A 7 inch touch display, 165 × 105 mm and 8.5 mm thick with its foam gasket squeezed, lies in the front housing of an indoor robot and must be clamped there from behind. Four plastic bosses for 2.9 mm tapping screws stand beside it, at ±88 mm across and ±36 mm up from the housing's centre, and end level with the display's back. Its flat cable leaves from the middle of the back. Guests press on the glass with about 20 N, and the display may have to be exchanged. 300 a year.

The bosses end level with the display, so a flat plate screwed onto them squeezes the gasket by the right amount and no more. It is laser-cut from 1.5 mm S235, deburred and zinc-plated.

At 185 × 82 mm it just frames the four screws and bears on the display's back across its full width. A window of 110 × 44 mm lets the cable out and leaves bars 19 mm high above and below it.

Those bars carry a guest's push over the 176 mm between the screws: 20 × 176/4 = 880 N mm on two sections of 19 × 1.5²/6 = 7.1 mm³ each, or 62 MPa. That is well within mild steel.

The 3.4 mm holes give the 2.9 mm screws some room for the moulded bosses' tolerance. Four screws free the display again.

CAD program (CadQuery, mm):

```python
"""Display plate."""

import cadquery as cq

POD_BOSSES = [(x, y) for x in (-88, 88) for y in (-36, 36)]
CLEAR = {3: 3.4, 4: 4.5, 5: 5.5, 6: 6.6}
TRAY_T = 1.5

window = cq.Workplane("XY").rect(110, 44).extrude(-TRAY_T).edges("|Z").fillet(8)

result = (
    cq.Workplane("XY")
    .rect(2 * POD_BOSSES[-1][0] + 9, 2 * POD_BOSSES[-1][1] + 10)
    .extrude(-TRAY_T)
    .edges("|Z")
    .fillet(4)
    .cut(window)
    .faces(">Z")
    .workplane(origin=(0, 0, 0))
    .pushPoints(POD_BOSSES)
    .hole(CLEAR[3])
)
```
